Each large drawer front on our chest gets a black iron ornament in all four corners: 1440 a year, ideally from one pattern.

The front is lacquered hardwood, 371 x 127.5 mm and 21 mm thick. Its edges are rounded, so the flat face begins 1.5 mm in from each. Take that inner corner of the flat as datum. A large plate in the middle of the front leaves about 80 mm free along the long edge, and the ornament above or below needs the same height as this one.

It carries no load but meets knocks, sleeves and dusters, so nothing may snag. The style is traditional, with leaves in raised relief. We can't pay for a press die. It must stay tight on wood that swells and shrinks a little.

Relief without a press die points to investment casting in steel from a wax die, which also suits 1440 small pieces a year. They are tumbled and blackened.

The outline is half leaf, half bracket: two straight legs, 40 mm long, follow the drawer's edges, and lobed arcs close the inner side. It mirrors about its diagonal, so the same casting, turned, fits all four corners. Two of them leave over 40 mm between them on the height of the front.

The plate is 1.5 mm thick with a flat back, and its petals rise 1 mm. The rim is rounded to 0.8 mm and the cusps to 1 mm, so they don't catch cloth.

Three nails hold it, one near the corner and one along each leg, 28 mm out. Their holes are 2 mm for 1.4 mm nails, which leaves the wood room to move.

The model, in CadQuery:

```python
"""Corner ornament."""

import cadquery as cq

NAIL_HOLE = 2
CAST, RELIEF, RIM_R, CUSP_R = 1.5, 1, 0.8, 1
LEAF = [(40, 0), (35, 10), (24, 17), (20, 9), (13, 13)]
LOBE = 0.15  # rise of a lobe over its chord
LEAF_PETALS = [(18, 4, 0, 14, 5), (26, 12, -20, 8, 6), (35, 4, -45, 7, 5), (10, 10, 45, 5, 6)]
LEAF_NAILS = [(6, 6), (28, 6), (6, 28)]


def lobes(cusps):
    """An arc from each cusp to the next, bulging to the left."""
    line = cq.Sketch()
    for (ax, ay), (bx, by) in zip(cusps, cusps[1:]):
        crown = ((ax + bx) / 2 - LOBE * (by - ay), (ay + by) / 2 + LOBE * (bx - ax))
        line = line.arc((ax, ay), crown, (bx, by))
    return line


def petal(length, width):
    stretch = cq.Matrix([[length / 2, 0, 0, 0], [0, width / 2, 0, 0], [0, 0, RELIEF, 0]])
    dome = cq.Workplane("XY").sphere(1, angle1=0).val()
    return cq.Workplane(obj=dome.transformGeometry(stretch))


def ornament(outline, petals, axis):
    """A cast plate with a rounded rim; its petals repeat across the axis."""
    face = outline.assemble().vertices().fillet(CUSP_R).reset()
    plate = cq.Workplane("XY").placeSketch(face).extrude(CAST)
    plate = plate.faces(">Z").edges().fillet(RIM_R)
    for x, y, turn, length, width in petals:
        raised = petal(length, width).rotate((0, 0, 0), (0, 0, 1), turn)
        plate = plate.union(raised.translate((x, y, CAST)))
    half = plate.copyWorkplane(cq.Workplane(axis)).split(keepTop=True)
    return half.mirror(axis.zDir, axis.origin, union=True)


cusps = [(y, x) for x, y in LEAF[:-1]] + LEAF[::-1]
outline = lobes(cusps).segment(cusps[-1], (0, 0)).segment((0, 0), cusps[0])
diagonal = cq.Plane(origin=(0, 0, 0), xDir=(1, 1, 0), normal=(1, -1, 0))
nails = cq.Workplane("XY").pushPoints(LEAF_NAILS).circle(NAIL_HOLE / 2).extrude(CAST + RELIEF)
leaf = ornament(outline, LEAF_PETALS, diagonal).cut(nails)

result = leaf
```
